The socket joins a drone's rear leg to the flat underside of its frame. The leg is a 25 mm tube with a 1.5 mm wall. Its axis meets the frame's face at the centre of a 48 mm circle of five M5 threaded holes, 12 mm deep, and leans 32.2° from square, directly toward one of those holes. The leg's end must stop 16 mm from the face, measured along its axis. A hard landing pushes up the leg with 690 N and adds about 32 N m of bending where the leg leaves the socket. The leg must not work loose in vibration, yet must be replaceable in the field. Mud, rain and fertiliser reach it. Yearly need: 4,000.

Because the leg leans over one of the five holes, its collar would cover that screw. I use the other four, through a round flange 62 mm across and 6 mm thick. A slanted flange on a round collar is awkward to machine from solid, and 4,000 a year pays for a die, so it is an A380 casting with the bore finished to 25 mm.

The collar is 65 mm long along the leg's axis and holds 49 mm of tube, which spreads the 32 N m. The tube's end meets a shoulder 1.5 mm wide, as wide as its wall, so landing loads do not depend on friction.

A slit and one M5 bolt close the collar. The bolt stands 20 mm from the axis and 9 mm above the mouth, through ears about 6 mm thick there, with rounded roots. At 2.5 N m it pulls with roughly 2.5 kN. To change the leg, the user unscrews the socket from the frame, loosens that bolt and pulls the leg out. A chamfer at the mouth guides a new one in.

CAD program (CadQuery, mm):

```python
"""Rear leg socket."""

import math
import cadquery as cq

LEG_CIRCLE, LEG_HOLES = 24, 5  # radius and number of the M5 holes in the frame's face
SKID_D = 25
SKID_LEAN = 11
RAKE = math.degrees(math.atan(math.tan(math.radians(360 / LEG_HOLES)) * math.sin(math.radians(SKID_LEAN))))
SOCKET_L, SOCKET_STOP, SOCKET_FLANGE = 65, 16, (62, 6)  # the collar's length; the tube's end from the frame's face; the flange's width and thickness
PINCH_X, PINCH_UP, PINCH_EAR = 20, 9, 8  # the bolt from the leg's axis and the collar's mouth, each ear's face from the slit's middle; tightened to 2.5 N m
PINCH_Z = PINCH_UP - SOCKET_L
OUTER_R = 3
sin, cos, tan = (lambda a, f=f: f(math.radians(a)) for f in (math.sin, math.cos, math.tan))


def post(d, z0, z1, draft=0.0):
    """A round boss or pin that is d across at z0 and narrows by its draft toward z1."""
    high = z1 - z0
    if draft:
        return cq.Solid.makeCone(d / 2, d / 2 - high * tan(draft), high, cq.Vector(0, 0, z0))
    return cq.Solid.makeCylinder(d / 2, high, cq.Vector(0, 0, z0))


def slab(x0, x1, y0, y1, z0, z1, draft=0.0):
    """A block or rib that has these sides at z0 and narrows by its draft toward z1."""
    less = abs(z1 - z0) * tan(draft)
    return cq.Solid.makeLoft(
        [
            cq.Wire.makePolygon(
                [
                    cq.Vector(x0 + e, y0 + e, z),
                    cq.Vector(x1 - e, y0 + e, z),
                    cq.Vector(x1 - e, y1 - e, z),
                    cq.Vector(x0 + e, y1 - e, z),
                ],
                close=True,
            )
            for e, z in ((0, z0), (less, z1))
        ],
        True,
    )


# A slit collar on a slanted flange; z runs up the leg.
tilt = math.degrees(math.acos(cos(RAKE) * cos(SKID_LEAN)))
flange = cq.Plane(origin=(0, 0, 0), xDir=(cos(tilt), 0, -sin(tilt)), normal=(sin(tilt), 0, cos(tilt)))
(d, thick), mouth = SOCKET_FLANGE, -SOCKET_L

above = cq.Workplane(flange).box(200, 200, 100, centered=(True, True, False))
part = (
    cq.Workplane(obj=post(SKID_D + 7, mouth, 25, -1))
    .union(cq.Workplane(obj=slab(10, PINCH_X + 6, -PINCH_EAR, PINCH_EAR, mouth, 0, -1)))
    .cut(above)
)
part = (
    part.edges()
    .filter(lambda e: mouth + 1 < e.Center().z < mouth / 2 and e.Center().x < PINCH_X)
    .fillet(OUTER_R)  # roots of the ears
)

plate = cq.Solid.makeLoft(
    [
        cq.Wire.makeCircle(d / 2, cq.Vector(0, 0, 0), flange.zDir),
        cq.Wire.makeCircle(d / 2 - 0.4, cq.Vector(0, 0, -thick / cos(tilt)), flange.zDir),
    ]
)
part = part.union(cq.Workplane(obj=plate))

# flat for the gate
gate = cq.Plane(
    origin=(0, d / 2 - 0.6, 0),
    xDir=None,
    normal=cq.Vector(0, cos(1.5), 0) - flange.zDir * sin(1.5),
)
part = part.cut(cq.Workplane(gate).box(200, 200, 50, centered=(True, True, False)))

part = (
    part.cut(cq.Workplane(obj=post(SKID_D, mouth, -SOCKET_STOP)))
    .cut(cq.Workplane(obj=post(SKID_D - 3, -SOCKET_STOP, 20, 1.5)))
    .cut(cq.Workplane(obj=post(SKID_D + 1.6, mouth, mouth + 2.5, 30)))
)

slit = cq.Workplane(obj=slab(0, 40, -2.4, 2.4, mouth, 0, 1.2)).cut(
    cq.Workplane(flange).workplane(offset=-thick - 0.3).box(200, 200, 100, centered=(True, True, False))
)
part = part.cut(slit)

screws = (
    cq.Workplane(flange)
    .polarArray(LEG_CIRCLE, 360 / LEG_HOLES, 360 / LEG_HOLES, LEG_HOLES - 1, fill=False)
    .circle(5.5 / 2)
    .extrude(-thick)
)
pinch = cq.Workplane("XZ", origin=(PINCH_X, 0, PINCH_Z)).circle(2.75).extrude(PINCH_EAR + 3, both=True)

result = part.cut(screws).cut(pinch)
```
